A disc clamp needs rings to hold the rims of its eleven fixed discs apart, one ring in each of the ten gaps. A turning disc, 0.4 mm thick and 132 mm across, runs in every gap at up to 70 rpm and must be free when the clamp is open.

The stack stands in a 162 mm bore. Thirteen M5 screws on a 152 mm circle, every 22.5 degrees from 45 to 315, pull it together. The fixed discs flex inside 144 mm diameter and must stay free there.

The piston starts 0.2 mm off the stack and has to close every gap. It meets the screw heads after 1.6 mm of travel.

Of the 800 Nm that the clamp holds on 20 faces, the ring nearest the casting's seat passes on 19/20, or 760 Nm, by friction. Everything is oily. Yearly need: 6,000.

Thickness is what matters here. At 0.5 mm the ring leaves 0.05 mm on each side of a 0.4 mm turning disc. The piston then travels 0.2 + 20 × 0.05 = 1.2 mm, and 0.4 mm remains before it meets the screw heads. A 0.6 mm ring would ask for 0.2 + 20 × 0.1 = 2.2 mm, which isn't there.

Ten rings add up their errors, so I cut them by laser from hardened precision strip of spring steel, which comes at an even thickness and needs no grinding.

The 144 mm bore supports the rims right up to the flexing part without touching it. The outside is 161.5 mm, 0.25 mm clear of the casting all round. Thirteen 5.5 mm holes pass the screws. They leave 1.25 mm of metal on the inside and 2 mm on the outside, both well above the thickness, as laser cutting asks.

The model, in FreeCAD:

```python
"""Outer spacer."""

from math import cos, radians, sin

import FreeCAD as App
import Part
from FreeCAD import Vector

CLEAR = {5: 5.5, 6: 6.6, 8: 9, 10: 11}
PISTON_D = 162
SPACER_T = 0.5
PACK_D = PISTON_D - 0.5
RIM_BORE = 144


def polar(r, angle):
    return r * cos(radians(angle)), r * sin(radians(angle))


def circle_of(d, count, start=0):
    return [polar(d / 2, start + 360 * i / count) for i in range(count)]


PACK_SCREWS = circle_of(152, 16)[2:-1]
bore = RIM_BORE
d = PACK_D
thickness = SPACER_T
holes = PACK_SCREWS
screw = 5

flat = Part.makeCylinder(d / 2, thickness)
flat = flat.cut(Part.makeCylinder(bore / 2, thickness))
flat = flat.cut([Part.makeCylinder(CLEAR[screw] / 2, thickness, Vector(x, y, 0)) for x, y in holes])

result = flat
Part.show(result)
```
